Each side of our carrier has a rocking arm, an upright steel plate 10 mm thick. This part joins a castor to the arm's nose; 600 a year.

Measure ahead of the wheel axis, and inboard from the arm's mid-plane. The arm's nose ends at 244 and spans heights of 88 to 119 mm there. The castor's top plate (80 x 70) must bear at a height of 100. Its swivel axis is at 288, 24 inboard, with M6 screws from below, 64 apart lengthways and 54 across.

The castor brings up to 1.9 kN upward, as much as 28 mm off its axis in any direction.

When the arm droops by 4.3 degrees about its pivot, which is 170 ahead at a height of 75, this part must land on a block above it, at 322 to 338 ahead and 9 to 39 inboard, with its underside at a height of 124. The arm's pivot boss starts at 185. An outer lug, 10.5 to 18.5 mm outboard, starts at 192.

The castor sits inboard of the arm, so its load bends and twists the joint. A flat pad welded only to the nose's edge would have a 10 mm seam. I give it a fork that sits astride the arm, in a slot 10.3 mm wide, so the welds run along both faces.

The inboard prong is 50 mm long and blends into the pad with a slanted edge. The outboard prong is 26 mm long and ends 26 mm before the lug.

It is laser-cut from 12 mm S235, 76 mm wide, with four tapped M6 holes. At the nose 64 mm of width remain beside the slot. The load can act 72 mm ahead of it, so 1.9 kN x 72 = 137 N m on 64 x 12² / 6 = 1,536 mm³ gives 89 MPa in bending, against a yield of 235.

The front edge lies at 330, under the middle of the stop block, and needs no stop of its own.

CAD program (CadQuery, mm):

```python
"""Castor pad. Its fork is welded astride the rocker's nose, and the short prong ends before the pivot's lug. Its front edge meets the stop block when the drive wheel hangs.
Ahead of the wheel axis is -x, and inboard from the arm's mid-plane is -y. z = 0 is halfway through the plate, at a height of 106."""

import cadquery as cq

CASTOR_X = 288
CASTOR_Y = 135
CASTOR_BOLTS = (64, 54)
ARM_IN = 154
ARM_OUT = 164
ARM_Y = (ARM_IN + ARM_OUT) / 2
ARM_T = ARM_OUT - ARM_IN
ARM_NOSE = -244
CASTOR_PAD_X, CASTOR_PAD_W, CASTOR_PAD_T, CASTOR_PAD_FORK = -330, 76, 12, (50, 26, 30)

(reach, short, width), tip = CASTOR_PAD_FORK, CASTOR_PAD_X
inner, outer, end = width / 2 - CASTOR_PAD_W, width / 2, ARM_NOSE + reach
points = [(tip, outer), (tip, inner), (ARM_NOSE, inner), (ARM_NOSE + reach / 2, -outer), (end, -outer), (end, 0), (ARM_NOSE + short, 0), (ARM_NOSE + short, outer)]
radii = [6, 6, 6, 10, 3, 0, 0, 3]

pad = cq.Workplane("XY").polyline(points).close().extrude(CASTOR_PAD_T / 2, both=True)
for (x, y), r in zip(points, radii):
    if r:
        pad = pad.edges(cq.selectors.NearestToPointSelector((x, y, 0))).fillet(r)

pad = pad.cut(cq.Workplane("XY", origin=(end, 0, 0)).box(2 * reach, ARM_T + 0.3, 2 * CASTOR_PAD_T))

pad = (
    pad.copyWorkplane(cq.Workplane("XY", origin=(-CASTOR_X, CASTOR_Y - ARM_Y, CASTOR_PAD_T / 2)))
    .rarray(*CASTOR_BOLTS, 2, 2)
    .hole(6)
)

result = pad
```
